- Lower half of the tube that holds a stack of lids, each 30 mm in diameter and 10 mm high.
- Datum: the floor of its seat, z = 0. The seat is 35.2 mm wide and 12 mm deep. The lowest lid's underside is at z = -14.
- A light beam crosses the tube's axis at z = 17. It must get through when only three lids are left.
- A clear tube of the same bore stands on top, up to z = 256. A collar of 35.2 mm bore joins the two. It reaches 29 mm down, and its set screws press on this part.
- Someone filling the stack may push the upper end sideways with 20 N.
- Yearly quantity: 15.

Set screws decide the material. They would mark or crack a clear plastic, so this half is aluminium tube, 35 mm outside with a 2 mm wall. The 31 mm bore leaves a lid 1 mm of play.

I saw it 106 mm long. That puts the collar's lower edge at z = 77, well above the sensor.

A 4 mm hole goes across both walls at z = 17. The third lid's top is at -14 + 30 = 16, so the beam's axis just clears it, and a fourth lid blocks it.

That hole is also the weakest place. A push of 20 N at z = 256 gives 20 × 239 = 4,780 N mm there. The section that is left has about 1,370 mm³, so the stress is 3.5 MPa.

Stock tube needs no machining beyond the saw and one drilling. It is glued into its seat.

CAD program (build123d, mm):

```python
"""Lid sleeve."""

from build123d import *

RIGHT, LEFT, BACK, FRONT, UP, DOWN = (Vector(v) for v in ((1, 0, 0), (-1, 0, 0), (0, 1, 0), (0, -1, 0), (0, 0, 1), (0, 0, -1)))
TUBE_WALL = 2
LID_SEAT = 12
LID_TUBE_D = 35
SLEEVE_L = 106
FORK_T = 10


def frame_at(x=0, y=0, z=0, up=UP, along=None):
    """A place whose z axis points along up and whose x axis points along along."""
    return Plane((x, y, z), x_dir=along if along is not None else BACK if abs(up.X) > 0.9 else UP if abs(up.X) > 0.1 else RIGHT, z_dir=up).location


def boss(d, start, length, along=UP, mode=Mode.ADD):
    with Locations(frame_at(*start, up=along)):
        Cylinder(d / 2, length, align=(Align.CENTER, Align.CENTER, Align.MIN), mode=mode)


def bore(d, start, length, along=UP):
    boss(d, start, length, along, Mode.SUBTRACT)


def tube(outer, length, wall=TUBE_WALL):
    with BuildPart() as part:
        boss(outer, (0, 0, 0), length)
        bore(outer - 2 * wall, (0, 0, 0), length)
    return part.part


with BuildPart() as part:
    add(tube(LID_TUBE_D, SLEEVE_L))
    bore(4, (-LID_TUBE_D / 2, 0, LID_SEAT + FORK_T / 2), LID_TUBE_D, RIGHT)  # for the fork barrier's beam

result = part.part
```
